A roller chain pulls a sheet car through a comb that sits in the chain. This part connects comb and car. Datum: the middle of the chain; "inboard" is toward the car.

- Car: the flat side of an 80 mm square tube, 80 mm inboard, usable from 37 mm below to 26 mm above.
- Chain: 26 mm over the pins, 18.1 mm high.
- Comb: stands up from the chain to 30 mm. A notch in its top is 12 mm deep and 20.2 mm wide along the chain, with an M6 thread in its floor.
- The chain must not drop out of the comb.
- Pull: up to 2.7 kN along the chain, both ways.
- The car's track begins 30 mm outboard and 34 mm up.
- 24 a year; the car gets hot.

The pull runs along the chain, square to an arm that reaches out from the car, so thickness in that direction matters most. A 20 mm S235 plate fits the comb's notch and resists the bending: 2.7 kN x 80 mm on a root 61 mm high gives about 53 MPa where it is welded to the car.

The plate is laser-cut as a fork, open outboard, so it goes over chain and comb from the side. The upper prong, 12 mm high, fills the notch and takes the pull. An M6 screw down through it holds the comb. A solid prong would leave no way for that screw, so a hole of 6.6 mm is drilled down through all 12 mm of the upper prong, over the chain's middle and in the middle of the plate's thickness. The lower prong passes 0.45 mm under the chain's plates and keeps the rollers in the comb.

Both prongs end 14 mm outboard, clear of the track. The price is a close fit: 0.2 mm in the notch, so plate thickness and paint there need checking.

CAD program (build123d, mm):

```python
"""Chain fork. Takes the chain and its comb from the side; the lower prong keeps the chain in the comb. About the chain's middle, with X outboard, Y up and Z along the chain"""

from collections import defaultdict, namedtuple
from build123d import *

FRAME_TUBE = (80, 80, 4, 8)
PLATEN_BAR = (60, 100, 5, 10)
GRID_TUBE = (60, 80, 5, 10)
THICK_T = 20
GRID_PITCH = 420
TOOL_BOLT, GRID_BOSS_D = 16, 32
EDGE_BOSS_X = [GRID_PITCH * k for k in (-2.5, -1.5, 1.5, 2.5)]
CHAIN_X = 1610
CHAIN_SECTION = (26, 18.1)
FORK_SLOT = (-9.5, 18)
PRONG = 12
CAR_X = 1490
UP = Vector(0, 0, 1)
BACK = Vector(0, 1, 0)
DOWN = -UP
FRONT = -BACK
STANDING = (Align.CENTER, Align.CENTER, Align.MIN)
Bore = namedtuple("Bore", "at way d depth tapped sunk", defaults=[0])  # sunk: the diameter of its countersink
HOLES = defaultdict(list)  # each piece's screw holes in its own coordinates


def countersink(piece):
    for hole in [hole for hole in HOLES[piece] if hole.sunk]:
        with Locations(Plane(hole.at, z_dir=hole.way)):
            Cone(hole.sunk / 2, 0, hole.sunk / 2, align=STANDING, mode=Mode.SUBTRACT)


def plate(piece, thickness, outline, radius=0, holes=(), slots=(), windows=()):
    """A cut plate about its middle plane. outline: width and height, or corners. holes: x, y, d. slots: x, y, length, width, angle. windows: x, y, width, height."""
    with BuildPart() as part:
        with BuildSketch() as blank:
            if isinstance(outline, list):
                Polygon(*outline, align=None)
            else:
                Rectangle(*outline)
            if radius:
                fillet(blank.vertices(), radius)
            for x, y, d in {*holes, *((round(h.at.X, 3), round(h.at.Y, 3), h.d) for h in HOLES[piece] if h.way.Z)}:
                with Locations((x, y)):
                    Circle(d / 2, mode=Mode.SUBTRACT)
            for x, y, length, width, angle in slots:
                with Locations((x, y)):
                    SlotOverall(length, width, rotation=angle, mode=Mode.SUBTRACT)
            for x, y, width, height in windows:
                with Locations((x, y)):
                    RectangleRounded(width, height, 4, mode=Mode.SUBTRACT)
        extrude(amount=thickness / 2, both=True)
        for hole in [hole for hole in HOLES[piece] if not hole.way.Z]:
            boss(hole.at, hole.way, hole.d, hole.depth, Mode.SUBTRACT)
        countersink(piece)
    return part.part


def boss(start, way, d, length, mode=Mode.ADD):
    """Adds a cylinder from start along way."""
    with Locations(Plane(start, z_dir=way)):
        Cylinder(d / 2, length, align=STANDING, mode=mode)


HOLES["Grid spacer"].append(Bore(BACK * GRID_TUBE[1] / 2, FRONT, GRID_BOSS_D, GRID_TUBE[1], False))
HOLES["Grid boss"].append(Bore(UP * GRID_TUBE[1] / 2, DOWN, TOOL_BOLT, 2 * TOOL_BOLT, True))
HOLES["Edge boss"].append(Bore(UP * PLATEN_BAR[1] / 2, DOWN, TOOL_BOLT, 2 * TOOL_BOLT, True))
HOLES["Platen edge bar"] += [Bore(Vector(0, PLATEN_BAR[1] / 2, x), FRONT, GRID_BOSS_D, PLATEN_BAR[1], False) for x in EDGE_BOSS_X]
HOLES["Leveller bracket"] += HOLES["Front leveller bracket"]

side, wide, (low, high) = CAR_X + FRAME_TUBE[0] / 2 - CHAIN_X, CHAIN_SECTION[0] / 2 + 1, FORK_SLOT
HOLES["Chain fork"].append(Bore(BACK * (high + PRONG), FRONT, 6.6, PRONG, False))  # down through the upper prong, for the comb's M6 screw

result = plate("Chain fork", THICK_T, [(side, -36), (-20, low - PRONG), (wide, low - PRONG), (wide, low), (-wide, low), (-wide, high), (wide, high), (wide, high + PRONG), (-20, high + PRONG), (side, 25)])
```
